A mechanic with oily hands pulls a steel wrench handle with 250 N, and this part makes it comfortable and sure to hold. The chromed bar is 11 mm wide at mid-thickness and 14 mm thick, its sides sloping in by 10° toward both flat faces. From the swivel pin's axis it runs straight for 40 mm, shifts sideways by 29 mm in a 45° crank with bends of 25 mm radius, and ends at 176 mm. Nearer than 29 mm it widens into a fork that must stay bare. The bar has two holes of 3 mm, 3 mm deep, by which it can be held: one in its end and one in a flat face, 100 mm from the pin. The works has no dipping line. It needs 20,000 a year.

Soft PVC gives a good hold, and moulding it straight onto the bar replaces dipping. The skin follows the bar at 1.5 mm, thinning to 1.3 mm only at the ridge, so it cools evenly and keeps the bar's draft for the mould. It runs from 38.5 mm to about 177 mm from the pin, so it wraps the whole crank and cannot slide off or turn, without glue.

Outside it is 13.6 by 17 mm. A 12 mm radius softens the ridge at mid-thickness, and 3 mm radii round the long edges for the palm. The two mould pins that hold the bar leave 3 mm holes in the skin, at the end and underneath. The gate is at the lower one, near the middle of the length, which shortens the flow each way. The wall is thin for 139 mm of grip, so filling has to be proved on the machine.

The model, in CadQuery:

```python
"""Grip."""

from math import cos, radians, sin, tan
import cadquery as cq

HANDLE_L = 176
HANDLE_T = 14
BAR_W = 11
DRAFT = 10
CORNER_R = 3
HANDLE_EDGE = 1.5
CRANK, CRANK_X, CRANK_ANGLE, CRANK_R = 29, -50, 45, 25
GRIP_X, GRIP_T, GRIP_CROWN, GRIP_EDGE = -38.5, 1.5, 12, 3
STEADY_D, STEADY_L, GATE_X = 3, 3, -100  # two pins hold the bar in the grip's mould, in its end and from below at the gate


def bar_plan(skin, z=0):
    """The outline of the cranked bar at a height, grown by a skin."""
    angle = radians(CRANK_ANGLE)
    s, c = sin(angle), cos(angle)
    half = BAR_W / 2 + skin
    corner = CORNER_R + skin
    end = -HANDLE_L - skin
    inner, outer = CRANK_R - half, CRANK_R + half

    # centres of the two bends
    x1 = CRANK_X + CRANK_R * tan(angle / 2)
    y1 = CRANK_R
    x2 = CRANK_X - CRANK / tan(angle) - CRANK_R * tan(angle / 2)
    y2 = CRANK - CRANK_R

    return (
        cq.Workplane("XY", origin=(0, 0, z))
        .moveTo(0, half)
        .lineTo(x1, half)
        .tangentArcPoint((x1 - inner * s, y1 - inner * c), relative=False)
        .lineTo(x2 + outer * s, y2 + outer * c)
        .tangentArcPoint((x2, CRANK + half), relative=False)
        .lineTo(end + corner, CRANK + half)
        .tangentArcPoint((end, CRANK + half - corner), relative=False)
        .lineTo(end, CRANK - half + corner)
        .tangentArcPoint((end + corner, CRANK - half), relative=False)
        .lineTo(x2, CRANK - half)
        .tangentArcPoint((x2 + inner * s, y2 + inner * c), relative=False)
        .lineTo(x1 - outer * s, y1 - outer * c)
        .tangentArcPoint((x1, -half), relative=False)
        .lineTo(0, -half)
        .close()
        .val()
    )


def half_bar(skin):
    """The drafted bar above its parting line, grown by a skin."""
    height = HANDLE_T / 2 + skin
    top = bar_plan(skin - height * tan(radians(DRAFT)), height)
    return cq.Workplane(obj=cq.Solid.makeLoft([bar_plan(skin), top], True))


def steady_pins(length):
    end_pin = (
        cq.Workplane("YZ", origin=(STEADY_L - HANDLE_L, CRANK, 0))
        .circle(STEADY_D / 2)
        .extrude(-length)
    )
    gate_pin = (
        cq.Workplane("XY", origin=(GATE_X, CRANK, STEADY_L - HANDLE_T / 2))
        .circle(STEADY_D / 2)
        .extrude(-length)
    )
    return end_pin.union(gate_pin)


def handle_bar():
    return (
        half_bar(0)
        .faces(">Z")
        .edges("not >X")
        .fillet(HANDLE_EDGE)
        .mirror("XY", union=True)
    )


def grip_form():
    beyond = (
        cq.Workplane("YZ", origin=(GRIP_X, 0, 0))
        .rect(HANDLE_L, HANDLE_L)
        .extrude(HANDLE_L)
    )
    form = half_bar(GRIP_T).mirror("XY", union=True).cut(beyond)
    # the parting line, then the rims of the top and the bottom face
    form = form.edges().filter(lambda e: abs(e.Center().z) < 1e-3).fillet(GRIP_CROWN)
    return form.faces("|Z").edges("not >X").fillet(GRIP_EDGE)


result = grip_form().cut(handle_bar()).cut(steady_pins(HANDLE_T))
```
